A thigh cuff has to swivel 15 degrees each way on the end of its leg tube. Design the pivot that is fixed to the cuff. z = 0 is the cuff plate's outer face, z running outward along the pivot's axis.

The cuff plate is held by four countersunk M4 screws on a 45 mm circle, one of them straight above the axis. Two flanged plastic bushes, bore 14.05, stand in a boss: the first from z = 6.2 to 18.2, the second from 24.2 to 36.2. A steel shim ring 16 × 22 × 1 is available for the inner end. An M6 × 10 screw with a 1.6 mm washer retains the outer end, with 0.2 mm of end play at each end.

The 19.05 mm leg tube rises from the boss; two hardened 6 mm dowels in your part shall strike it at the ends of travel.

Load: 167 N fore and aft, 73 mm inboard of z = 0. Sweat and dust. 400 a year.

The load sits well to one side, so this is a bending problem. At the first bush's middle it makes 167 N × 86 mm = 14 N m. A 13.96 mm journal sees 54 MPa from that, far below what 7075 bears, and the inner bush about 6 MPa. Aluminium therefore does, with hard anodising as the running surface.

It is turned in one piece with a flange 56 mm across and 5 mm thick, tapped for the cuff's four screws. The shoulder has a 1 mm fillet against cracking, and the shim, with its 16 mm bore, keeps the bush clear of it. The tip lies at z = 36.4, which leaves the play under the washer. Its M6 thread is 11 mm deep, and the core hole ends well short of the shoulder, so the loaded root is solid.

The dowels sit on the screws' circle, 49 degrees either side of the tube: 34 to touch it, and 15 of travel.

CAD program (OpenSCAD, mm):

```openscad
// Swivel spindle. It carries the cuff, which pushes on the thigh 92 mm beside the tube.

$fn = 96;
eps = 0.01;

SIDES = [1, -1];  // right, left
BREAK = 0.3;  // broken edge
LEAD = 0.5;  // lead-in of bores and seats
TIGHT = 0.03;  // a reamer this much under size makes a dowel's seat
TUBE = 19.05;
SWIVEL_RANGE = 15;
BOSS_ENDS = [-11, 17];
SWIVEL_PIN = 14;
SWIVEL_BUSH = [16, 12, 22, 1];  // outside, length, flange and its thickness
SWIVEL_PLAY = 0.2;  // end play a side
SPINDLE_FILLET = 1;
SWIVEL_SHIM = [22, 16, 1];  // the shim keeps the bush off the fillet
SPINDLE_ENDS = [BOSS_ENDS[0] - SWIVEL_BUSH[3] - SWIVEL_PLAY - SWIVEL_SHIM[2],
                BOSS_ENDS[1] + SWIVEL_BUSH[3] + SWIVEL_PLAY];  // its shoulder and its tip
SPINDLE_FLANGE = 56;
SPINDLE_T = 5;
SPINDLE_R = 22.5;  // screws and stops lie on one circle
SPINDLE_SCREWS = 4;
SPINDLE_THREAD = 11;
SWIVEL_STOP = 6;

SWIVEL_STOPS = [for (hand = SIDES) 90 - hand * (SWIVEL_RANGE + asin((TUBE + SWIVEL_STOP) / 2 / SPINDLE_R))];  // angles
SPINDLE_HOLES = [for (k = [0 : SPINDLE_SCREWS - 1]) 360 * k / SPINDLE_SCREWS];  // angles
SPINDLE_L = SPINDLE_T + SPINDLE_ENDS[1] - SPINDLE_ENDS[0];
SPINDLE_D = SWIVEL_PIN - 0.04;

function arc(centre, r, from, to, steps = 24) =
    [for (k = [0 : steps]) let (a = from + (to - from) * k / steps) centre + r * [cos(a), sin(a)]];

// Half section, as [radius, z]
SPINDLE_PROFILE = concat(
    // flange
    [[0, 0],
     [SPINDLE_FLANGE / 2 - BREAK, 0],
     [SPINDLE_FLANGE / 2, BREAK],
     [SPINDLE_FLANGE / 2, SPINDLE_T - LEAD],
     [SPINDLE_FLANGE / 2 - LEAD, SPINDLE_T]],
    // fillet at the shoulder
    arc([SPINDLE_D / 2 + SPINDLE_FILLET, SPINDLE_T + SPINDLE_FILLET], SPINDLE_FILLET, 270, 180),
    // tip
    [[SPINDLE_D / 2, SPINDLE_L - LEAD],
     [SPINDLE_D / 2 - LEAD, SPINDLE_L]],
    // threaded hole, down to the drill's point
    [[6 / 2, SPINDLE_L],
     [6 / 2, SPINDLE_L - SPINDLE_THREAD],
     [5 / 2, SPINDLE_L - SPINDLE_THREAD],
     [5 / 2, SPINDLE_L - SPINDLE_THREAD - 1.5],
     [0, SPINDLE_L - SPINDLE_THREAD - 3]]
);

module flange_holes(angles, d) {
    for (angle = angles)
        rotate(angle)
            translate([SPINDLE_R, 0, -eps])
                cylinder(d = d, h = SPINDLE_T + 2 * eps);
}

module spindle() {
    difference() {
        rotate_extrude() polygon(SPINDLE_PROFILE);
        flange_holes(SPINDLE_HOLES, 4);
        flange_holes(SWIVEL_STOPS, SWIVEL_STOP - TIGHT);
    }
}

spindle();
```
